A formed plastic nose cover, 3 mm thick, needs a firm point where an M4 cap screw can pull it rearward onto a robot's cast base. The base offers the thread at the bottom of a shallow round recess, 19 mm across and about 1 mm deep. The recess is open on its outer side, as the base ends 6 mm outboard of the screw's axis. From the recess floor the screw's axis runs straight forward, and meets the cover's curved inner face after about 41 mm, at a slant. A slot in the cover, 10 mm high, lays the axis bare from 26 to 58 mm ahead of the floor, so a key can reach the screw. The piece is bonded to the cover and carries its weight and the knocks of daily use. 100 a year are wanted, one for this side of the cover.

The bonding face must follow a curved skin at a slant, which would be slow to mill and isn't worth a mould at 100 a year. So it is sintered in PA12, and left unpainted as it sits behind the cover.

It is an 18 mm plug along the screw's axis, trimmed at its front to the cover's inner face. A 9 mm well clears the 7 mm screw head and leads the key to it. At the bottom, 6 mm of material with a 4.5 mm hole lies under the head. The screw squeezes only this floor against the base, so the bond carries the cover and not the clamping force.

The plug's foot enters the recess by about 1 mm with 0.5 mm of room to its rim. On the open side it overhangs the base by 3 mm; that way the cover is stopped by its other block, whose recess opens to the opposite side. So the two place the cover before the screw is tight.

CAD program (build123d, mm):

```python
"""Nose block, drawn where it sits in the cart: x points rearward and z up from the floor.

The recess floor lies on x = 1, and the screw's axis runs forward from it, toward -x, at y = -90 and z = 940.
"""

import math
from collections import namedtuple
from functools import cache
from build123d import *

class Sizes:
    """A named group of sizes."""

    def __init__(self, **sizes):
        self.__dict__.update(sizes)


DECK = 990  # floor to the deck at the arm
SKIN = 3  # wall of the formed covers
TAPER = 10  # each side spreads toward the rear by this angle
BODY = Sizes(front=-118, rear=604, top=883, bottom=165, half=138, nose_r=203, rear_r=16, bow_r=400, edge_r=5, seam=5, deck_rim=845, draft=1.3, pivot=860)
SPINE = Sizes(tip=-114, half=101, end=426, waist=104, foot=700, foot_half=109, foot_waist=260, foot_end=465, ridge=60, rise=1.3, fall=3, edge_r=7, nose=110, opening=156)
NOSE_FIX = Sizes(y=90, high=940, low=183, block=18, well=9, seat=-5, rib=1, slot_x=-41, slot=(32, 10))
DOWN = (Align.CENTER, Align.CENTER, Align.MAX)


def cos(degrees):
    return math.cos(math.radians(degrees))


def tan(degrees):
    return math.tan(math.radians(degrees))


def outline(points):
    """A flat outline through (x, y) or (x, y, corner radius)."""
    with BuildSketch() as shape:
        area = sum(a[0] * b[1] - b[0] * a[1] for a, b in zip(points, points[1:] + points[:1]))
        Polygon(*[p[:2] for p in (points if area > 0 else points[::-1])], align=None)
        for x, y, *radius in points:
            if radius:
                fillet(shape.vertices().sort_by_distance((x, y, 0))[0], radius[0])
    return shape.sketch


Cut = namedtuple("Cut", "kind places d depth")
PITCH = {2: 0.4, 2.5: 0.45, 3: 0.5, 4: 0.7, 5: 0.8, 6: 1, 8: 1.25, 10: 1.5, 12: 1.75}
CLEAR = {2: 2.4, 2.5: 2.9, 3: 3.4, 4: 4.5, 5: 5.5, 6: 6.6, 8: 9, 10: 11}
LEAD_IN = 0.5
REAM_ROOM = 0.7


def tap_drill(d):
    return round(d - PITCH[d], 2) if d < 4 else round(d - PITCH[d] + 0.01, 1)


def drill(cuts):
    """Takes the holes out of the part that is being built."""
    for kind, places, d, depth in cuts:
        with Locations(*places):
            Cylinder(d / 2, depth, align=DOWN, mode=Mode.SUBTRACT)
            if kind == "blind tap":
                Cylinder(tap_drill(d) / 2, depth + 2 * PITCH[d], align=DOWN, mode=Mode.SUBTRACT)
            if kind == "blind ream":  # the drill goes ahead of the reamer
                Cylinder(d / 2 - 0.1, depth + REAM_ROOM, align=DOWN, mode=Mode.SUBTRACT)
                with Locations((0, 0, -depth - REAM_ROOM)):
                    Cone(0, d / 2 - 0.1, (d / 2 - 0.1) * tan(20), align=DOWN, mode=Mode.SUBTRACT)
            if kind == "fit":
                Cone(d / 2 - LEAD_IN, d / 2 + LEAD_IN, 2 * LEAD_IN, align=DOWN, mode=Mode.SUBTRACT)


def lift(places, by):
    return [place * Pos(0, 0, by) for place in places]


def forward(x, y, z):
    return Pos(x, y, z) * Rot(0, -90, 0)


def chamfered(profile):
    """(radius, z) points of a turned profile given as (diameter, z) or (diameter, z, chamfer)."""
    points, out = [Vector(p[0] / 2, p[1]) for p in profile], []
    for k, p in enumerate(points):
        ends = [p + (q - p).normalized() * profile[k][2] for q in (points[k - 1], points[(k + 1) % len(points)])] if profile[k][2:] else [p]
        out += [(round(e.X, 4), round(e.Y, 4)) for e in ends]
    return [p for k, p in enumerate(out) if p != out[k - 1]]


def turned(profile, cuts=()):
    with BuildPart() as part:
        revolve(Plane.XZ * outline(chamfered(profile)), Axis.Z)
        drill(cuts)
    return part.part


def sleeve(outside, bore, low, high):
    return turned([(bore, low), (outside, low), (outside, high), (bore, high)])


def symmetric(points):
    """A closed outline from the points of its far half."""
    return outline(points + [(x, -y, *r) for x, y, *r in points[::-1] if y])


def side_y(x, inset=0):
    """Half width of the blue body at x."""
    return BODY.half + x * tan(TAPER) - inset / cos(TAPER)


def spine_plan(half, waist, end, inset):
    """Plan of the raised spine: a blunt nose round the arm, then spreading flanks and a round end."""
    tip, half, end, widest = SPINE.tip + inset, half - inset, end - inset, end - SPINE.nose
    waist -= inset * math.hypot(1, (SPINE.foot_waist - SPINE.waist) / (DECK - SPINE.foot))
    with BuildSketch() as plan:
        with BuildLine() as far_half:
            Bezier((tip, 0), (tip, half * 0.42), (tip * 0.55, half - 3), (0, half))
            Bezier((0, half), (120, half + 6), (220, waist), (widest, waist))
            Bezier((widest, waist), (end - 40, waist), (end, waist * 0.6), (end, 0))
            mirror(far_half.line, Plane.XZ)
        make_face()
    return plan.sketch


def wedge(inset, front, rear):
    return symmetric([(x, side_y(x, inset)) for x in (front, rear)])


@cache
def spine_body(inset):
    s, top = SPINE, DECK - inset
    with BuildPart() as spine:
        loft([Pos(0, 0, s.foot) * spine_plan(s.foot_half, s.foot_waist, s.foot_end, inset), Pos(0, 0, DECK + 1) * spine_plan(s.half, s.waist, s.end, inset)], ruled=True)
        roof = [(s.foot_end + 20, top - (s.foot_end + 20 - s.ridge) * tan(s.fall)), (s.ridge, top, 600 - inset), (s.tip - 20, top - (s.ridge - s.tip + 20) * tan(s.rise))]
        extrude(Plane.XZ * outline([(s.tip - 20, 600), (s.foot_end + 20, 600), *roof]), amount=400, both=True, mode=Mode.INTERSECT)
        fillet([e for e in spine.edges() if e.bounding_box().min.Z > DECK - 40 and e.bounding_box().size.X > 1], s.edge_r - inset)
        extrude(wedge(12, -200, 580), amount=DECK + 50, mode=Mode.INTERSECT)
    return spine.part


NOSE_WELLS = [forward(NOSE_FIX.seat, s * NOSE_FIX.y, NOSE_FIX.high) for s in (-1, 1)]
well = NOSE_WELLS[0]

grip = NOSE_FIX.rib - NOSE_FIX.seat
with BuildPart() as block:
    add(well * sleeve(NOSE_FIX.block, 0, -grip, 80))
    add(spine_body(SKIN), mode=Mode.INTERSECT)
    drill([Cut("sink", lift([well], 70), NOSE_FIX.well, 70), Cut("drill", [well], CLEAR[4], grip)])

result = block.part
```
